Close the top of a 3.3 cc glow engine's cylinder, hold its plug and shed its heat. Heights are from the gasket face, up positive; millimetres.

- Cylinder: 16.3 bore, 30.6 outside, under a 0.3 metal gasket.
- At top centre the piston's crown is at -4.45. A baffle 1.2 thick stands on it, 5.1 off the axis towards the transfer side, with its top at -1.65.
- Compression between 7:1 and 10:1 on 3.28 cc.
- Plug: 1/4-32 UNEF, 5.5 reach, on an 0.8 copper washer of 8.6 diameter; 5/16 in hexagon, turned by a socket.
- Six 4-40 screws, 12.4 from the axis, two of them fore and aft; heads 4.6 across.
- 30 bar peak. Air flows from front to rear.
- 20,000 a year.

Thin fins and a high volume suit a die casting, and A380 carries heat well. The fins run fore and aft with the air. They stand 4 mm above a 2.9 mm base, and their gaps widen upwards by 2.5° a side so that the die releases.

A 16.2 mm spigot, 3.2 mm long, locates the head in the bore and comes within 1.25 mm of the crown. A shallow cone under the plug and a slot for the baffle complete the chamber, at about 9:1. The slot is 2.2 mm wide at its roof and clears the baffle's top by 0.95 mm.

The plug's seat is spot-faced 0.3 mm into the base. With the washer, the plug then ends flush with the chamber's roof and about six threads engage. The pocket round it is 13 mm wide for the socket. A 0.04 mm land round the spigot bites the gasket. Gasket face, spigot, plug seat and thread are machined and masked when the rest is painted.

The model, in FreeCAD:

```python
"""Head."""

import math
import FreeCAD as App
import Part
from FreeCAD import Vector

INCH = 25.4
DRAFT = 1.5
STOCK = 0.5  # on cast and forged faces that are machined
PLUG_THREAD = (INCH / 4, INCH / 32)  # 1/4-32 UNEF, for a long-reach glow plug, whose six turns all engage
CLEAR_4 = 3.1
BORE = 16.3
HEAD_SCREW_R = 12.4
BAFFLE_Y = 5.1
HEAD_D, HEAD_H, HEAD_BASE, HEAD_ROUND = 30.6, 6.9, 2.9, 4.5
HEAD_GAPS, HEAD_PITCH, HEAD_GAP_W, HEAD_DRAFT = 7, 3.8, 2.1, 2.5
SCREW_POCKET_D, LOBE, LOBE_R, LOBE_SLOPE = 5.5, (10, 3.3), 3, 75
PLUG_POCKET_W, PLUG_SEAT_D, PLUG_SINK, PLUG_MOUTH_D = 13, 10, 0.3, 6.6  # room for a 5/16 socket, and a spot-faced seat
SPIGOT_D, SPIGOT_L, DOME_D, DOME_ROOF, SLOT_W, SLOT_ROOF = BORE - 0.1, 3.2, 10, -2.1, 2.2, -0.7
LAND_D, LAND_H = 18.6, 0.04  # sinks into the gasket round the bore
LONG_SCREWS, SHORT_SCREWS = (
    [(HEAD_SCREW_R * math.cos(math.radians(a)), HEAD_SCREW_R * math.sin(math.radians(a))) for a in angles]
    for angles in ((0, 180), (60, 120, 240, 300)))
HEAD_SCREWS = LONG_SCREWS + SHORT_SCREWS
DOWN = Vector(0, 0, -1)


def lean(depth, angle=DRAFT):
    return depth * math.tan(math.radians(angle))


def top_face(solid):
    return max(solid.Faces, key=lambda f: f.CenterOfMass.z)


def bottom_face(solid):
    return min(solid.Faces, key=lambda f: f.CenterOfMass.z)


def prism(points, direction):
    return Part.Face(Part.makePolygon(points + points[:1])).extrude(direction)


def round_ridges(bar, radius):
    """Round the two top edges that run the length of a bar as long as the head is wide."""
    ridges = [e for e in top_face(bar).Edges if abs(e.Length - HEAD_D) < 1e-6]
    return bar.makeFillet(radius, ridges)


def rect(length, width, z):
    x, y = length / 2, width / 2
    return Part.makePolygon([
        Vector(-x, -y, z), Vector(x, -y, z), Vector(x, y, z), Vector(-x, y, z), Vector(-x, -y, z)])


def slot(length, width, z):
    r = width / 2
    x = length / 2 - r
    a, b, c, d = Vector(-x, -r, z), Vector(x, -r, z), Vector(x, r, z), Vector(-x, r, z)
    return Part.Wire([
        Part.LineSegment(a, b).toShape(),
        Part.Arc(b, Vector(x + r, 0, z), c).toShape(),
        Part.LineSegment(c, d).toShape(),
        Part.Arc(d, Vector(-x - r, 0, z), a).toShape(),
    ])


def hollow(outline, length, width):
    """A cast hollow that opens away from its outline, with a rounded floor."""
    deep = HEAD_H - HEAD_BASE
    spread = 2 * lean(deep, HEAD_DRAFT)
    floor = outline(length, width, HEAD_BASE)
    mouth = outline(length + spread, width + spread, HEAD_H)
    steel = Part.makeLoft([floor, mouth], True, True)
    return steel.makeFillet(0.5, bottom_face(steel).Edges)


def head_body():
    """The head's top side as it is cast: fins along the airstream, pockets for the plug and the screws."""
    deep = HEAD_H - HEAD_BASE
    head = Part.makeCone(HEAD_D / 2, HEAD_D / 2 - lean(HEAD_H), HEAD_H)
    head = head.makeFillet(HEAD_ROUND, top_face(head).Edges)

    gap = hollow(rect, 2 * HEAD_D, HEAD_GAP_W)
    for i in range(HEAD_GAPS):
        head = head.cut(gap.translated(Vector(0, (i - HEAD_GAPS // 2) * HEAD_PITCH, 0)))

    head = head.cut(hollow(rect, PLUG_POCKET_W, 4 * HEAD_PITCH))
    long_pocket = hollow(rect, SCREW_POCKET_D + 1, 2 * HEAD_PITCH)
    for x, y in LONG_SCREWS:
        head = head.cut(long_pocket.translated(Vector(x, y, 0)))
    short_pocket = hollow(slot, 0.4 * HEAD_SCREW_R + SCREW_POCKET_D, SCREW_POCKET_D)
    for x, y in SHORT_SCREWS:
        turned = short_pocket.rotated(Vector(0, 0, 0), Vector(0, 0, 1), math.degrees(math.atan2(y, x)))
        head = head.cut(turned.translated(Vector(1.2 * x, 1.2 * y, 0)))

    # The outermost fins are rounded lobes
    side = -(HEAD_GAPS // 2) * HEAD_PITCH
    width, height = LOBE
    top = width / 2 - height / math.tan(math.radians(LOBE_SLOPE))
    lobe = prism(
        [
            Vector(-width / 2, side, HEAD_BASE),
            Vector(width / 2, side, HEAD_BASE),
            Vector(top, side, HEAD_BASE + height),
            Vector(-top, side, HEAD_BASE + height),
        ],
        Vector(0, -HEAD_D, 0),
    )
    lobe = round_ridges(lobe, LOBE_R)
    waste = Part.makeBox(HEAD_D, HEAD_D, deep, Vector(-HEAD_D / 2, side - HEAD_D, HEAD_BASE)).cut(lobe)
    head = head.cut(waste).cut(waste.mirror(Vector(0, 0, 0), Vector(0, 1, 0)))
    return head.removeSplitter()


def combustion_chamber():
    """The hollow in the head's spigot: a cone under the plug and a slot for the baffle."""
    dome = Part.makeCone(
        DOME_D / 2, DOME_D / 2 + lean(SPIGOT_L, 30), SPIGOT_L, Vector(0, 0, DOME_ROOF), DOWN)
    dome = dome.makeFillet(0.5, top_face(dome).Edges)

    depth = SPIGOT_L + STOCK
    roof, mouth = SLOT_W / 2, SLOT_W / 2 + lean(depth, 6)
    baffle_slot = prism(
        [
            Vector(-HEAD_D / 2, BAFFLE_Y - roof, SLOT_ROOF),
            Vector(-HEAD_D / 2, BAFFLE_Y + roof, SLOT_ROOF),
            Vector(-HEAD_D / 2, BAFFLE_Y + mouth, SLOT_ROOF - depth),
            Vector(-HEAD_D / 2, BAFFLE_Y - mouth, SLOT_ROOF - depth),
        ],
        Vector(HEAD_D, 0, 0),
    )
    return dome.fuse(round_ridges(baffle_slot, 0.5))


land = Part.makeCylinder(LAND_D / 2, LAND_H, Vector(0, 0, 0), DOWN)
spigot = Part.makeCylinder(SPIGOT_D / 2, SPIGOT_L, Vector(0, 0, 0), DOWN)
seat = Vector(0, 0, HEAD_BASE - PLUG_SINK)
plug_seat = Part.makeCylinder(PLUG_SEAT_D / 2, HEAD_H, seat)

head = head_body().fuse(land).fuse(spigot).removeSplitter()
head = head.cut(combustion_chamber()).cut(plug_seat)
head = head.cut(Part.makeCylinder(PLUG_THREAD[0] / 2, HEAD_H + SPIGOT_L, seat, DOWN))
head = head.cut(Part.makeCone(PLUG_MOUTH_D / 2, 0, PLUG_MOUTH_D / 2, seat, DOWN))
for x, y in HEAD_SCREWS:
    head = head.cut(Part.makeCylinder(CLEAR_4 / 2, HEAD_H + SPIGOT_L, Vector(x, y, HEAD_H), DOWN))

result = head.removeSplitter()
Part.show(result)
```
